- Carries a toy truck's drive shaft in its plastic axle housing, and keeps the shaft from moving sideways.
- Shaft: steel hexagon, 5 mm across flats. The bush turns with it.
- Housing: an ABS rib, 2 mm thick at its root and by its draft about 1.8 mm at the shaft, with a round seat of 8.15 mm, split through the shaft's axis, so the bush is laid in from above.
- Datum: middle of the rib. A gear sleeve or plain shaft lies on one side and a joint or hub sleeve on the other. Both sleeves are about 9 mm across and butt on the bush at 2.4 mm from the datum.
- Load: 31 N radial at motor stall, about 5 N in running, at 264 rpm.
- Dry, with fine dust. No upkeep.
- 200,000 a year.

A hexagon cannot run in a round seat, so the bush turns the one into the other. Acetal runs dry on ABS, and at this number a small moulding costs far less than a ball bearing.

The running surface is 8 mm across, with 0.15 of play in the seat. At stall it sees 31 / (8 × 1.8) = 2.2 MPa, and about 0.35 MPa in running at 0.11 m/s. That is light work for acetal.

A flange of 10 mm on each side straddles the rib. The groove between them is 2.4 mm wide, so the shaft floats about 0.3 mm each way and no retaining rings are needed. The split housing makes the two flanges possible.

The overall length is 4.8 mm, since the neighbours butt on both faces. The hexagon bore is 4.95 across flats, a press fit, with a lead-in at one end.

The model, in build123d:

```python
"""Axle bush. Its two flanges straddle a rib of the housing."""

import math
from build123d import *

DRAFT = 0.6
SHAFT_HEX = 5
HEX_PRESS = 0.05
BUSH_D = 8
BUSH_HALF = 2.4
ADD = Mode.ADD
CUT = Mode.SUBTRACT
BOTH = (-1, 1)


def polar(r, angle, centre=(0, 0)):
    return centre[0] + r * math.cos(math.radians(angle)), centre[1] + r * math.sin(math.radians(angle))


def shape(points, r=0):
    with BuildSketch() as sketch:
        area = sum(a[0] * b[1] - a[1] * b[0] for a, b in zip(points, [*points[1:], points[0]]))
        Polygon(*(points if area > 0 else points[::-1]), align=None)
        if r:
            fillet(sketch.vertices(), r)
    return sketch.sketch


def hexagon(flats):
    return shape([polar(flats / math.sqrt(3), 60 * k) for k in range(6)])


def pad(sketch, z0, z1, mode=ADD, draft=DRAFT, plane=Plane.XY):
    """Extrudes a sketch from z0 to z1; it narrows on the way by the draft."""
    way = math.copysign(1, z1 - z0)
    for face in sketch.faces():
        solid = Solid.extrude(Pos(0, 0, z0) * face, (0, 0, z1 - z0))
        if draft:
            sides = [f for f in solid.faces() if abs(f.normal_at().Z) < 0.5]
            solid = solid.draft(sides, Plane((0, 0, z0), z_dir=(0, 0, way)), draft)
        add(plane * solid, mode=mode)


def peg(at, d, z0, z1, mode=ADD, draft=DRAFT, plane=Plane.XY):
    """A round boss or hole, d across at z0; it narrows toward z1 by the draft."""
    base, high = Plane((*at, z0), z_dir=(0, 0, z1 - z0)), abs(z1 - z0)
    tip = d / 2 - high * math.tan(math.radians(draft))
    add(plane * (Solid.make_cone(d / 2, tip, high, base) if draft else Solid.make_cylinder(d / 2, high, base)), mode=mode)


def hex_bore(z0, z1):
    """A press fit on the hexagon shaft, with its lead-in at z0."""
    pad(hexagon(SHAFT_HEX - HEX_PRESS), z0, z1, CUT, 0)
    peg((0, 0), SHAFT_HEX + 1.2, z0, z0 + math.copysign(0.7, z1 - z0), CUT, 45)


with BuildPart() as bush:
    peg((0, 0), BUSH_D, -BUSH_HALF, BUSH_HALF, draft=0)
    for side in BOTH:
        peg((0, 0), BUSH_D + 2, side * 1.2, side * BUSH_HALF, draft=0)
    hex_bore(-BUSH_HALF, BUSH_HALF)

result = bush.part
```
